This cover protects the insulation on the upper half of a Venus lander's hull, in gas at 490 °C with equal pressure on both sides. Take the centre line and the cover's flat top as datum. The top is clamped between a carrier ring of 386 mm radius and the brake disc by 24 M8 bolts on a 460 mm circle. At the bottom, 434 mm down, a belt lies round it at radius 513.5 mm, held by 32 M4 screws 422 mm down, in tapped strips that are welded inside the cover. The insulation inside reaches radius 380 at 66 mm down, 428 at 205 and 478 at 300. From a point on the centre line 490 mm down, two 78 mm camera tubes come out on opposite sides, 50 degrees from vertical, and two 59 mm coolant nozzles at 72 degrees, both on one side, 56.6 and 67.9 degrees anticlockwise from a camera tube as seen from above. Light fairings are welded on. Two a year.

The cover is round and only has to hold its shape, so I spin it in one piece from 2 mm titanium grade 2. From the top down the profile never narrows, which lets the mandrel come out.

A flat top with a 424 mm opening gives the clamped joint its seat. It turns through a 12 mm corner into a straight collar of 400 mm radius, outside the carrier ring. A concave blend of 200 mm radius leads to a ball shape of 520 mm radius, which clears the insulation. The shoulder below ends in a straight lip of 513.3 mm radius, so the belt lies over it with 0.2 mm to spare.

Holes are drilled in a jig after spinning: 84 mm for the camera tubes and 62 mm for the nozzles, which leaves 3 and 1.5 mm all round. Smaller holes pass bolts, dowels, leads and gas lines.

The model, in CadQuery:

```python
"""Upper skin. Here z is the height above the ground, upward; the flat top, the brief's datum, lies at z = 1070."""

import cadquery as cq
from math import acos, cos, degrees, dist, radians, sin

DOWN = cq.Vector(0, 0, -1)
CLEAR = {1.6: 1.8, 3: 3.4, 4: 4.5, 5: 5.5, 6: 6.6, 8: 9, 10: 11}  # ISO 273 clearance holes
CENTRE_Z = 580
DISC_BOLTS = 24
DISC_BOLT_R = 230
DISC_DOWEL, DISC_DOWEL_AZ = (8, 40), (52.5, 217.5)  # out of step, so that the disc fits one way only
SKIN_R, SKIN_T, LIP_R, LIP_Z = 520, 2, 513.3, (524, 636)
BELT_PANELS = 4
BELT_AZ = -56
BELT_ROWS, BELT_COLUMNS = (512, 648), [3 + 12 * k for k in range(8)]
SHOULDER = [(486, 766), (493, 761), (501, 738), (507, 714), (511, 690), (LIP_R, 664)]
COLLAR_R, COLLAR_BLEND, COLLAR_CORNER, COLLAR_HOLE = 400, 200, 12, 424
FAIRING_AZ = (-160, -11)
NEPHELOMETER_Z = 944
SPECTROMETER_LEAD_AZ = -32.5
INLET_STUB = (16, 1, 15)
INLET_Z = 1015
RISER_R = 276
SAMPLING_AZ = 2.5
GUIDE_AZ = -35
GUIDE_Z = 1008
GUIDE_R = 350
RISERS = [(RISER_R, FAIRING_AZ[1], 20), (RISER_R, SAMPLING_AZ, 12), (GUIDE_R, GUIDE_AZ, 12)]  # radius, azimuth and hole
DISC_Z = 1070
LEAD_HOLE = 10
FIRING_AZ, FIRING_Z = 52.5, 1044  # where the leads that fire off the camera covers enter the collar
PIPE_AZ = (-15.4, -4.1)
PIPE_TILT = 72
NOZZLE_HOLE = 62
CAMERA_AZ = -72
CAMERA_TILT = 50
SKIN_PORT = 84


def polar(r, azimuth, z=0):
    return cq.Vector(r * cos(radians(azimuth)), r * sin(radians(azimuth)), z)


def spaced(count, first=0):
    return [first + 360 * k / count for k in range(count)]


def arc(centre, radius, start, end, steps):
    angles = [radians(start + (end - start) * k / steps) for k in range(steps + 1)]
    return [(centre[0] + radius * cos(a), centre[1] + radius * sin(a)) for a in angles]


def beside(line, gap):
    """The line that runs gap to the right of this one."""
    normals = [((b[1] - a[1]) / dist(a, b), (a[0] - b[0]) / dist(a, b)) for a, b in zip(line, line[1:])]
    points = []
    for (x, y), n, m in zip(line, normals[:1] + normals, normals + normals[-1:]):
        reach = gap / (1 + n[0] * m[0] + n[1] * m[1])
        points.append((x + (n[0] + m[0]) * reach, y + (n[1] + m[1]) * reach))
    return points


def bore(at, along, d, depth):
    """The metal that a hole takes out, with 1 mm to spare above its start."""
    return cq.Solid.makeCylinder(d / 2, depth + 1, at - along, along)


BLEND_ANGLE = degrees(acos((COLLAR_R + COLLAR_BLEND) / (SKIN_R + COLLAR_BLEND)))
BLEND_Z = CENTRE_Z + (SKIN_R + COLLAR_BLEND) * sin(radians(BLEND_ANGLE))
UPPER_BODY = [
    (0, DISC_Z),
    *arc((COLLAR_R - COLLAR_CORNER, DISC_Z - COLLAR_CORNER), COLLAR_CORNER, 90, 0, 3),
    *arc((COLLAR_R + COLLAR_BLEND, BLEND_Z), COLLAR_BLEND, 180, 180 + BLEND_ANGLE, 9),
    *arc((0, CENTRE_Z), SKIN_R, BLEND_ANGLE, 23.5, 4)[1:],
    *SHOULDER,
    (LIP_R, LIP_Z[1]),
]
UPPER_SKIN = beside(UPPER_BODY, SKIN_T)


def radial_holes(azimuths, tilt, d, station, depth):
    """Holes that point at the centre, tilted from the vertical."""
    across, up = sin(radians(tilt)), cos(radians(tilt))
    return [bore(polar(station * across, a, CENTRE_Z + station * up), polar(-across, a, -up), d, depth) for a in azimuths]


def belt_holes(z):
    return [bore(polar(LIP_R, p + c, z), polar(-1, p + c), CLEAR[4], SKIN_T + 2) for p in spaced(BELT_PANELS, BELT_AZ) for c in BELT_COLUMNS]


def disc_bolt_holes(z, thickness):
    return [bore(polar(DISC_BOLT_R, a, z), DOWN, d, thickness + 1) for d, azimuths in ((CLEAR[8], spaced(DISC_BOLTS)), (DISC_DOWEL[0] + 0.2, DISC_DOWEL_AZ)) for a in azimuths]


def riser_holes(z, thickness):
    return [bore(polar(r, a, z), DOWN, d, thickness + 1) for r, a, d in RISERS]


UPPER_SKIN_HOLES = [
    *radial_holes(spaced(2, CAMERA_AZ), CAMERA_TILT, SKIN_PORT, 580, 80),
    *radial_holes(PIPE_AZ, PIPE_TILT, NOZZLE_HOLE, 540, 40),
    *belt_holes(BELT_ROWS[1]),
    *disc_bolt_holes(DISC_Z, SKIN_T),
    *riser_holes(DISC_Z, SKIN_T),
    *[bore(polar(COLLAR_R, a, z), polar(-1, a), d, 4) for a, z, d in ((FAIRING_AZ[1], INLET_Z, INLET_STUB[0]), (SAMPLING_AZ, INLET_Z, 9), (GUIDE_AZ, GUIDE_Z, LEAD_HOLE))],
    *[bore(polar(COLLAR_R, a, z), polar(-1, a), d, 4) for a, z, d in ((SPECTROMETER_LEAD_AZ, GUIDE_Z, LEAD_HOLE), (FIRING_AZ, FIRING_Z, 14))],
    bore(polar(COLLAR_R + 8, FAIRING_AZ[0], NEPHELOMETER_Z), polar(-1, FAIRING_AZ[0]), 2 * LEAD_HOLE, 12),
]
centre_hole = bore(cq.Vector(0, 0, DISC_Z), DOWN, COLLAR_HOLE, SKIN_T + 1)

result = (
    cq.Workplane("XZ")
    .polyline(UPPER_BODY + UPPER_SKIN[::-1])
    .close()
    .revolve(360, (0, 0, 0), (0, 1, 0))
    .cut(cq.Workplane(obj=centre_hole))
    .cut(cq.Workplane(obj=cq.Compound.makeCompound(UPPER_SKIN_HOLES)))
)
```
